Under a printer's traverse beam hangs a bar on whose front face a second bar, 40 mm high, slides ±8 mm to register the screen. Take x from the screen's middle, depth from that sliding face and height from the surface the bar hangs on. M6 screws enter the beam's end plates at x = -472 and 464 mm, 8 and 22 mm deep, and a post with an M6 screw meets the bar at x = 0, 16 mm deep. The sliding bar is centred 20 mm down; its M8 clamp knobs stand at x = ±122 mm and its M6 keeper screws at ±425 mm. Its right end lies at x = 514 mm, and the block of its adjusting screw must be held beyond that by two M5 screws, 16 mm deep, 11 mm above and below centre. Screen and holder weigh up to 150 N and hang about 200 mm in front. Sixty a year.

Sag and twist would both tip the screen, so the bar is solid: 40 × 30 mm flat in 6061-T6, sawn to 1015 mm.

- **Sag:** resting on its ends alone, 936 mm apart, it would drop 0.23 mm under 150 N at the middle. The post halves the span, which divides that by eight.
- **Twist:** the screen hangs well forward, so each end has two M6 screws abreast. Their 11 mm counterbores, 14 mm apart, just fit in the 30 mm depth.
- **Screws:** the end heads are sunk 20 mm from below, so short screws reach the plates.
- **Length:** the right end runs on to x = 533 mm. The sliding bar can then move its 8 mm and still stay 11 mm short of the adjusting block.

Clamp and keeper threads go straight through from the sliding face.

CAD program (OpenSCAD, mm):

```openscad
// Fixed bar. x = 0 is the screen's middle; the sliding face lies at y = -12,
// and the top, by which the bar hangs, at z = 20.

$fn = 96;

PITCH = 0.8;    // M5
CLEAR = 6.6;    // M6
CAP_HEAD = 10;  // ISO 4762 M6: head
BEAM_X = -300;
BEAM_HALF = 458;
BEAM_END_T = 20;
SCREEN_X = -296;
BAR_H = 40;
FIXED_BAR_X0 = -482;
FIXED_BAR_X1 = 533;
FIXED_BAR_Y1 = 18;
SLIDE_BAR_Y1 = -12;
BAR_SCREW_YS = [-4, 10];
BAR_LOCK_X = 122;
BAR_POST_Y = 4;
BAR_POST_SEAT = -12;
KEEPER_X = 425;
REGISTER_SCREWS = [for (s = [-1, 1]) [4, s * 11]];
FIXED_BAR_SEAT = 0;
eps = 0.01;

// Turns z onto the axis. The centres are (y, z) for X, (x, z) for Y and (x, y) for Z.
module along(axis) {
    if (axis == "X") rotate([90, 0, 90]) children();
    else if (axis == "Y") mirror([0, 1, 0]) rotate([90, 0, 0]) children();
    else children();
}

module drill(axis, a, b, d, centres) {
    along(axis)
        for (c = centres)
            translate([c[0], c[1], min(a, b)])
                cylinder(d = d, h = abs(b - a));
}

// Blind M5 holes from the +x end, drilled three pitches deeper than the thread.
module tap(mouth, depth, m, centres) {
    drill("X", mouth + eps, mouth - depth, m, centres);
    drill("X", mouth + eps, mouth - depth - 3 * PITCH, m - PITCH, centres);
}

// M6 screw holes with the heads let in from below.
module counterbore(mouth, seat, far, centres) {
    drill("Z", mouth - eps, far + eps, CLEAR, centres);
    drill("Z", mouth - eps, seat, CAP_HEAD + 1, centres);
}

difference() {
    translate([FIXED_BAR_X0, SLIDE_BAR_Y1, -BAR_H / 2])
        cube([FIXED_BAR_X1 - FIXED_BAR_X0, FIXED_BAR_Y1 - SLIDE_BAR_Y1, BAR_H]);

    counterbore(-BAR_H / 2, FIXED_BAR_SEAT, BAR_H / 2,
        [for (s = [-1, 1], y = BAR_SCREW_YS)
            [BEAM_X - SCREEN_X + s * (BEAM_HALF + BEAM_END_T / 2), y]]);
    drill("Y", SLIDE_BAR_Y1 - eps, FIXED_BAR_Y1 + eps, 8,
        [for (s = [-1, 1]) [s * BAR_LOCK_X, 0]]);  // M8
    drill("Y", SLIDE_BAR_Y1 - eps, FIXED_BAR_Y1 + eps, 6,
        [for (s = [-1, 1]) [s * KEEPER_X, 0]]);  // M6
    counterbore(-BAR_H / 2, BAR_POST_SEAT, BAR_H / 2, [[0, BAR_POST_Y]]);
    tap(FIXED_BAR_X1, 14, 5, REGISTER_SCREWS);
}
```
